- Guides one hinge pin of a grill's lid, which must rise 20 mm to lie flat on thick food.
- Datum: axis of the pin at its lowest (x forward, z up); y 0 is the guide's face toward the lid arm, y positive toward the grill's centre.
- Pin: 7 mm diameter, reaching 3.9 mm past that face. Its 9 mm collar runs against the face, with 0.5 mm of play.
- Fixing: underside of a cast plate at z 8.5, with an M3 screw at x 28, y 8 and 3.25 mm pips, 1.3 mm long, at x 21 and x 35.
- Room: the closed lid is at z 26, and opens by turning about the pin. Above z 12 a notch ends at x 11.5. Forward of x 13.5 the grill's floor comes up to z -6.7.
- Load: 210 N backward from the pin at its lowest.
- Warm, greasy, wiped wet.
- 300,000 a year of this hand; the other side takes the opposite hand.

A flat guide with a flange at right angles suits strip. I use 1.5 mm stainless 304, which bears wet wiping uncoated, stamped and bent in a progressive die. The opposite hand can use the same blank, bent the other way.

The slot is 7.3 mm wide and 27 mm long, which gives the 7 mm pin exactly 20 mm of travel. It is closed at the top, so it also ends the lift. The bridge above it is 2 mm high and clears the closed lid by 0.5 mm.

Under the backward load the pin bears on a 4.1 mm web behind the slot, joined at both ends to the blade. I estimate yield at about twice 210 N; that needs a test.

The blade stays 2 mm short of the notch's front edge. It then drops below the plate and runs forward to the flange, where two holes fit the pips and the middle one takes the screw. A relief notch ends the bend cleanly.

CAD program (FreeCAD, mm):

```python
"""Keeper: the guide. The origin is 10 mm behind and 11.5 mm above the brief's datum."""

from math import sqrt
import FreeCAD as App
import Part
from FreeCAD import Vector

SKIN = 2  # plates
M3_HOLE = 3.4
PIVOT_X, PIVOT_LOW = 10, -11.5  # axis of the pin at its lowest
FLOAT = 20
PIN_D = 7
LOWER_FACE = 4.5
LOWER_BACK = LOWER_FACE - SKIN
KEEPER_T, KEEPER_R = 1.5, 1.5
KEEPER_HOLES, KEEPER_REACH, KEEPER_FLANGE = (31, 38, 45), 8, 12.5  # a screw between two cast pips
KEEPER_RELIEF = 27
KEEPER_END = 49
KEEPER_SEAT = 5.5
SLOT_W = PIN_D + 0.3
KEEPER_TOP = LOWER_BACK - KEEPER_SEAT  # of its flange
KEEPER_BEND = KEEPER_TOP - KEEPER_T - KEEPER_R  # where the blade ends and the bend begins
KEEPER_BLADE = [(KEEPER_END, KEEPER_BEND), (KEEPER_RELIEF, KEEPER_BEND), (KEEPER_RELIEF, KEEPER_BEND - 1.2, 0.8), (19.5, KEEPER_BEND - 1.2, 4),
                (19.5, 10.5, 1.5), (15, 14, 4), (2.2, 14, 5.5), (2.2, -20, 5), (KEEPER_END, -14.5, 1.5)]
SLOT = (PIVOT_LOW + (SLOT_W - PIN_D) / 2, PIVOT_LOW + FLOAT - (SLOT_W - PIN_D) / 2)  # centres of its ends


def make_keeper():
    points = [Vector(c[0], 0, c[1]) for c in KEEPER_BLADE]
    outline = Part.makePolygon(points + points[:1])
    blade = Part.Face(outline).extrude(Vector(0, KEEPER_T, 0))
    for x, z, radius in (c for c in KEEPER_BLADE if len(c) == 3):
        corner = Vector(x, KEEPER_T / 2, z)
        edges = [e for e in blade.Edges if e.CenterOfMass.distanceToPoint(corner) < 0.001]
        blade = blade.makeFillet(radius, edges)

    r = SLOT_W / 2
    low, high = SLOT
    left_low, right_low = Vector(PIVOT_X - r, 0, low), Vector(PIVOT_X + r, 0, low)
    left_high, right_high = Vector(PIVOT_X - r, 0, high), Vector(PIVOT_X + r, 0, high)
    outline = Part.Wire([
        Part.Arc(left_low, Vector(PIVOT_X, 0, low - r), right_low).toShape(),
        Part.LineSegment(right_low, right_high).toShape(),
        Part.Arc(right_high, Vector(PIVOT_X, 0, high + r), left_high).toShape(),
        Part.LineSegment(left_high, left_low).toShape(),
    ])
    slot = Part.Face(outline).extrude(Vector(0, KEEPER_T, 0))

    # the bend and the flange, in one side profile (y, z)
    bend = KEEPER_T + KEEPER_R
    outer, inner = bend / sqrt(2), KEEPER_R / sqrt(2)
    p1 = Vector(KEEPER_RELIEF, 0, KEEPER_BEND)
    p2 = Vector(KEEPER_RELIEF, bend, KEEPER_TOP)
    p3 = Vector(KEEPER_RELIEF, KEEPER_FLANGE, KEEPER_TOP)
    p4 = Vector(KEEPER_RELIEF, KEEPER_FLANGE, KEEPER_TOP - KEEPER_T)
    p5 = Vector(KEEPER_RELIEF, bend, KEEPER_TOP - KEEPER_T)
    p6 = Vector(KEEPER_RELIEF, KEEPER_T, KEEPER_BEND)
    profile = Part.Wire([
        Part.Arc(p1, Vector(KEEPER_RELIEF, bend - outer, KEEPER_BEND + outer), p2).toShape(),
        Part.LineSegment(p2, p3).toShape(),
        Part.LineSegment(p3, p4).toShape(),
        Part.LineSegment(p4, p5).toShape(),
        Part.Arc(p5, Vector(KEEPER_RELIEF, bend - inner, KEEPER_BEND + inner), p6).toShape(),
        Part.LineSegment(p6, p1).toShape(),
    ])
    flange = Part.Face(profile).extrude(Vector(KEEPER_END - KEEPER_RELIEF, 0, 0))
    corners = [e for e in flange.Edges
               if e.BoundBox.YMin > KEEPER_FLANGE - 0.01 and e.BoundBox.XLength < 0.01]
    flange = flange.makeFillet(2, corners)

    holes = [
        Part.makeCylinder(M3_HOLE / 2, 10, Vector(x, KEEPER_REACH, 0), Vector(0, 0, -1))
        for x in KEEPER_HOLES
    ]
    return blade.cut(slot).fuse(flange).cut(holes).removeSplitter()


result = make_keeper()
Part.show(result)
```
